A hand-turned steel screw, M8 x 1.25, shifts the sliding jaw of a phone clamp. We need the nut that takes its thrust to the jaw's carriage.

- The carriage has a groove in its underside, 24.2 mm wide and 2 mm deep, running parallel to the screw.
- The screw's axis lies 6.5 mm below the groove's roof, on its centreline.
- Two M3 screws come down through the roof, 8.5 mm to either side of the centreline, and reach 6.2 mm in.
- A flat bed lies 15 mm below the roof; the nut slides over it without touching.
- Thrust: up to 940 N along the screw, when the knob is turned hard.
- The jaw travels up to 95 mm, many times a week, with little or no grease.
- Yearly need: 60.

A steel screw with little grease wants a nut of another metal, so this one is phosphor bronze. A plain block is enough: 20 mm long, 24 wide and 14 high, milled, with the M8 thread tapped straight through.

The width fits the groove with 0.2 mm of play, so its walls keep the nut from turning. The height leaves 1 mm above the bed.

In 20 mm there are 16 turns of thread. At about 15 mm² a turn, 940 N presses the flanks with 3.9 MPa.

The groove is open along the screw, so the two M3 screws carry the thrust: 470 N each, or 93 MPa on 5.03 mm². It acts 6.5 mm below the roof and tips the nut about its end, 10 mm from the screws, which adds 306 N of pull in each. Their blind holes are tapped 7.5 mm deep beside the main thread, with 3 mm of bronze between.

The model, in build123d:

```python
"""Clamp nut. The origin is the middle of its underside, 14 mm below the groove's roof; X runs along the screw, Z up.
SPINDLE_H and NUT_Z are heights above the table that the clamp stands on."""

from build123d import *

UP = (0, 0, 1)
LEFT = (-1, 0, 0)
ON_FLOOR, HANGING = (Align.CENTER, Align.CENTER, Align.MIN), (Align.CENTER, Align.CENTER, Align.MAX)


def both(size):
    return (-size, size)


def grid(xs, ys):
    return [(x, y) for x in xs for y in ys]


def level(points, z):
    return [(x, y, z) for x, y in points]


PITCH = {3: 0.5, 4: 0.7, 5: 0.8, 6: 1.0, 8: 1.25, 12: 1.75}
PILOT_PITCHES = 2.5  # a blind tapped hole is drilled so much deeper
BASE_T = 12
WALL_H = 49
TOP_T = 10
RISER_H = BASE_T + WALL_H + TOP_T
BED_T = 8
BED_Z = RISER_H + BED_T
BLOCK_H = 13
RECESS_H = 3
CARRIAGE_Z = BED_Z + BLOCK_H - RECESS_H
SPINDLE_H = 87.5
SPINDLE_M = 8
NUT_L = 20
NUT_W = 24
NUT_H = 14
NUT_LET_IN = 5
NUT_TAP = 7.5
NUT_SCREWS = grid([0], both(8.5))
NUT_Z = CARRIAGE_Z + NUT_LET_IN - NUT_H


def facing(way, points):
    return [Location(Plane(origin=p, z_dir=way)) for p in points]


def on(way, points):
    return Locations(*facing(way, points))


def bore(d, depth):
    Cylinder(d / 2, depth, align=HANGING, mode=Mode.SUBTRACT)


def blind_tapped(m, depth, fine=None):
    pitch = fine or PITCH[m]
    bore(m, depth)
    bore(m - pitch, depth + PILOT_PITCHES * pitch)


with BuildPart() as nut:
    Box(NUT_L, NUT_W, NUT_H, align=ON_FLOOR)
    with on(LEFT, [(-NUT_L / 2, 0, SPINDLE_H - NUT_Z)]):
        bore(SPINDLE_M, NUT_L)
    with on(UP, level(NUT_SCREWS, NUT_H)):
        blind_tapped(3, NUT_TAP)

result = nut.part
```
